Vacuum channels are open along the top of a gripper's plate. This part shuts them, airtight, and must come off for cleaning.

- Plate: 500 × 1,180 mm, flat, with four windows of 160 × 60 mm centred at (±115, ±432).
- M6 threads at x = ±55, ±165 and y = 0, ±94, ±188, ±282, ±376, ±490, ±570. At y = 188 and 282 the inner pair stands at x = ±40 and also holds an ejector.
- The ejector seals on the lid round a 20 mm port at (0, 235).
- M8 screws of two cylinder feet pass through at (180 and 230, 168 and 198), and at the same points with both signs reversed.
- A 3 mm soft cord, 9.28 m long, lies in a 2.4 mm groove and pushes back with 2 N per millimetre.
- It moves with a robot, so weight matters. Yearly need: 500.

Thickness is the real decision. The cord pushes with 2 × 9,280 = 18.6 kN in all, or 360 N for each of 52 screws, and between screws the lid bows. Take a strip over the 94 mm between two rows of screws, with a cord 34 mm from each. At 4 mm thick it lifts by roughly 0.17 mm, and the cord, squeezed by 0.6 mm, still seals. At 2 mm it would be an eighth as stiff. The cord's push fades as the lid rises, yet it would still lift it by about 0.4 mm and keep only 0.2 mm of squeeze, 7% of its thickness: too little to rely on.

So the lid is a flat 4 mm sheet of 6061, screwed down metal to metal, which makes the squeeze independent of how hard the screws are tightened. It follows the plate's outline and windows.

Everything else is holes: 6.6 mm for the M6 screws, 9 mm for the cylinder feet, and the port. One pass on the laser cuts them all. The edges are then broken.

The model, in CadQuery:

```python
"""Lid. It is screwed down metal to metal; the cord's 2 N a millimetre ask 360 N of each screw."""

import math
import cadquery as cq

CLEARANCE = {4: 4.5, 5: 5.5, 6: 6.6, 8: 9, 10: 11, 12: 13.5, 16: 17.5, 20: 22}
SUCTION_PLATE = (500, 1180, 20)
SUCTION_Z = -210
PLATE_WINDOWS, PLATE_WINDOW = [(x, y) for x in (-115, 115) for y in (-432, 432)], (160, 60)
LID_THICK = 4
LID_SCREWS = [(x, way * y) for x in (-165, -55, 55, 165) for y in (0, 94, 188, 282, 376, 490, 570) for way in (1, -1)[:1 + (y > 0)]
    if abs(x) > 55 or way * y not in (188, 282)]  # between the channels; the ejector's screws take the place of four
HOOK_PIVOT = (590, -120)
HOOK_SWING = 65
HOOK_LEVER = 79
CYLINDER_LENGTH = 322
CYLINDER_ACROSS = 205
CYLINDER_FOOT, FOOT_SCREWS = (45, 12, 9), [(x, z) for x in (-33, -3) for z in (-25, 25)]  # height of its pivot, of its base, and under the screws' heads


def polar(radius, angle):
    return radius * math.cos(math.radians(angle)), radius * math.sin(math.radians(angle))


LID_Z = SUCTION_Z + SUCTION_PLATE[2]
EJECTOR_AT, EJECTOR_PORT = (0, 235), 20
EJECTOR_SCREWS = [(EJECTOR_AT[0] + x, EJECTOR_AT[1] + y) for x in (-40, 40) for y in (-47, 47)]
OPEN_PIN = cq.Vector(HOOK_PIVOT) + cq.Vector(polar(HOOK_LEVER, 90 + HOOK_SWING))
CYLINDER_SLOPE = math.degrees(math.asin((OPEN_PIN.y - LID_Z - LID_THICK - CYLINDER_FOOT[0]) / CYLINDER_LENGTH))
FOOT_PLACE = OPEN_PIN - cq.Vector(polar(CYLINDER_LENGTH, CYLINDER_SLOPE))
FOOT_HOLES, FOOT_THREAD = [(side * (CYLINDER_ACROSS + z), side * (FOOT_PLACE.x + x)) for side in (1, -1) for x, z in FOOT_SCREWS], (8, 14)

windows = (
    cq.Workplane("XY")
    .pushPoints(PLATE_WINDOWS)
    .rect(*PLATE_WINDOW)
    .extrude(LID_THICK)
    .edges("|Z")
    .fillet(12)
)

result = (
    cq.Workplane("XY")
    .box(SUCTION_PLATE[0], SUCTION_PLATE[1], LID_THICK, centered=(True, True, False))
    .faces(">Z")
    .workplane(origin=(0, 0, LID_THICK))
    .pushPoints(LID_SCREWS + EJECTOR_SCREWS)
    .hole(CLEARANCE[6])
    .pushPoints(FOOT_HOLES)
    .hole(CLEARANCE[FOOT_THREAD[0]])
    .pushPoints([EJECTOR_AT])
    .hole(EJECTOR_PORT)
    .cut(windows)
)
```
